In each removable wing panel, a short carbon tube that plugs into the aircraft lies beside the panel's long carbon spar. Two pieces, 227 mm apart, pass the bending from one tube to the other. This is the outer one.

- Spar: 20 mm outside diameter.
- Plug-in tube: 25 mm, its axis 33.0 mm ahead of the spar's and 0.6 mm above it. It leans 1.5 degrees to the spar, in the vertical plane.
- At 3.8 g this piece passes 850 N upright from spar to tube.
- Both tubes are bonded in. Foam is poured round everything afterwards.
- The wing is 39 mm thick inside at the tubes, and the larger tube's axis lies 17.3 mm above the lower skin; stay 1.5 mm clear of the skins.
- 80 a year, two to an aircraft.

A force of 850 N between axes 33 mm apart also twists the piece with 28 N m, so it needs stiff material and enough glue. I cut it by laser from 6 mm 6061 aluminium, then tumble and anodise it.

The spar bears on it with 850 / (20 × 6) = 7 MPa. A 3 mm plywood rib in its place would see 14 MPa on its end grain and glue lines. If both bonds share the twist, their shear is about 3 MPa, which epoxy carries.

The holes are 20.2 and 25.3 mm. The larger play takes up the lean of 1.5 degrees, which is 0.16 mm over 6 mm, and still leaves a film of glue. The outline follows the holes with a 3 mm wall, 31.3 mm high at the larger tube, and so stays clear of the skins. About 10 mm of metal remain between the holes.

The part in build123d (millimetres):

```python
"""Joiner link. x and y are measured from the nose of the panel's root, so the spar's axis is at (-128, 7.2)."""

from collections import namedtuple
from build123d import *

CAMBERED = ((0, 1.27, 3.15, 5, 6.63, 7.99, 8.84, 9.16, 8.94, 8, 6.24, 3.61, 0), (0, -1.17, -2.19, -2.73, -2.97, -3.02, -2.81, -2.48, -2.09, -1.65, -1.15, -0.6, 0))
Panel = namedtuple("Panel", "foil span root tip sweep wall hinge flap horn servo tube pin spar gaps")
OUTER = Panel(CAMBERED, 1330, 363, 218, 60, 1, 0.8, (180, 1000), 28, (60, -8), 6, 3, (-128, 7.2, 20), (1.5, 1.5))
WING_NOSE = (1552, 0, 384)
INCIDENCE = 3
DIHEDRAL = 1.5
PANEL_Y = 300
JOINER = (-95, 14)
JOINER_D = 25
PANEL_PIN = (-262, 8)
WING_PLUG = (-172, 12)
SPAR_LINK_Y = (12, 239)
SPAR_LINK_T = 6
SPAR_LINK_WALL = 3
CUT = Mode.SUBTRACT
ADD = Mode.ADD
HERE = Location()
SIDE = Location(Plane.XZ)
TO_LEFT = Rot(-90, 0, 0)


def rod(d, z, mode=ADD, at=HERE, spots=((0, 0),)):
    """Round bosses or holes along z between two heights."""
    add([at * Solid.make_cylinder(d / 2, abs(z[1] - z[0]), Plane((x, y, min(z)))) for x, y in spots], mode=mode)


def outline(corners):
    """A flat face from (x, y) or (x, y, corner radius)."""
    face = Face(Wire.make_polygon([c[:2] for c in corners]))
    for x, y, r in (c for c in corners if len(c) > 2):
        face = face.fillet_2d(r, [face.vertices().sort_by_distance((x, y, 0))[0]])
    return face


def prism(face, z, mode=ADD, at=HERE):
    """A flat face, or its corners, extruded between two heights."""
    face = face if isinstance(face, Face) else outline(face)
    add(at * Solid.extrude(Pos(0, 0, min(z)) * face, (0, 0, abs(z[1] - z[0]))), mode=mode)


def oblong(a, b, width):
    """A slot-shaped face from centre a to centre b."""
    a, b = Vector(a), Vector(b)
    u = (b - a).normalized() * (width / 2)
    v = Vector(-u.Y, u.X)
    return Face(Wire([Edge.make_line(a - v, b - v), Edge.make_three_point_arc(b - v, b + u, b + v), Edge.make_line(b + v, a + v), Edge.make_three_point_arc(a + v, a - u, a - v)]))


def point(at, x=0, y=0, z=0):
    return (at * Pos(x, y, z)).position


def way(at, x=0, y=0, z=1):
    return point(at, x, y, z) - at.position


def rib_frame(y):
    """A rib's place on a left panel: x forward, y up, z inboard from its outer face."""
    return Pos(0, y, 0) * SIDE


def seen_from(at, places):
    """Where the axes of some places pierce the x-y plane of at."""
    local = [at.inverse() * p for p in places]
    return [tuple(p.position - way(p) * (p.position.Z / way(p).Z))[:2] for p in local]


WING = Location(WING_NOSE, (0, -INCIDENCE, 0))
PANEL = WING * Location((0, PANEL_Y, 0), (DIHEDRAL, 0, 0))
JOINER_AT, PIN_AT, PLUG_AT = (WING * Pos(x, PANEL_Y, z) * TO_LEFT for x, z in (JOINER, PANEL_PIN, WING_PLUG))


def spanwise(x, z):
    return Pos(x, 0, z) * TO_LEFT


def spar_way(panel, play=0.2):
    x, z, d = panel.spar
    return spanwise(x, z), d + play


def plugged(at, d):
    """The way of a joiner, pin or plug through an outer panel, which rises against it."""
    return PANEL.inverse() * at, d + 0.3


def link_ways(y):
    """Where spar and joiner pass a link, and their holes."""
    places, sizes = zip(spar_way(OUTER), plugged(JOINER_AT, JOINER_D))
    return seen_from(rib_frame(y - SPAR_LINK_T / 2), places), sizes


def link_plate(y, out=0, mode=ADD, at=HERE):
    (spots, sizes), wall, z = link_ways(y), 2 * (SPAR_LINK_WALL + out), (-out, SPAR_LINK_T + out)
    prism(oblong(*spots, sizes[0] + wall), z, mode, at)
    rod(sizes[1] + wall, z, mode, at, spots[1:])


y = SPAR_LINK_Y[1]

with BuildPart() as link:
    link_plate(y)
    for spot, d in zip(*link_ways(y)):
        rod(d, (0, SPAR_LINK_T), CUT, spots=[spot])

result = link.part
```
